Four microphones listen through the top of a robot's cap, and each must hear only through its own port. They sit on a round board of 62 mm diameter, evenly spaced on a 48 mm circle; each is 6 mm wide and stands 2 mm up from the board. The cap's inner face is 5 mm above the board in the middle and falls by up to 2 mm towards the board's rim. It has a 3 mm port over each microphone and a seam across the middle, 17 mm from the ports. The board weighs 25 g and has no other support than this part. Indoor use, 100 pieces a year.

The gap to be sealed varies by up to 2 mm, so the part has to give. Soft foam, 5 mm thick, touches the cap in the middle and is squeezed towards the rim, where the microphones are, while the board is pressed home.

The foam is adhesive on both faces. It seals and also carries the board: 25 g is a quarter of a newton, spread over almost the whole disc. The foam's own push is the larger load. Nothing backs the board, so once it is let go the squeezed rim pushes it down until the stretched middle pulls as hard. Little squeeze is then left at the microphones, and the adhesive makes the seal there. The inner half of the disc, 15 cm², is stretched by about 0.5 mm on average, a tenth of its thickness. In a foam that takes 3 kPa to squeeze by a quarter, that is a pull of about 1.2 kPa, or 2 N in all, which is little for an acrylic adhesive. The foam must be no stiffer than that, and be pressed on over its whole face.

The disc has the board's 62 mm diameter. Four 7 mm holes leave 0.5 mm round each microphone, so the foam does not press on it, and form a small closed chamber under each port. About 27 mm of foam between neighbouring holes keeps their sound apart, and 3.5 mm remains outside them. The disc also covers the cap's seam from within.

A laser cuts the outline and the holes in one pass, with no tool to make.

The model, in CadQuery:

```python
"""Crown gasket."""

import cadquery as cq

MIC_D = 62
MIC_PCD = 48
MIC_GASKET_T = 5


def make_crown_gasket():
    """It seals each microphone to its own port in the top of the cap"""
    return (
        cq.Workplane("XY")
        .circle(MIC_D / 2)
        .extrude(MIC_GASKET_T)
        .faces(">Z")
        .workplane(origin=(0, 0, MIC_GASKET_T))
        .polarArray(MIC_PCD / 2, 45, 360, 4)
        .hole(7)
    )


result = make_crown_gasket()
```
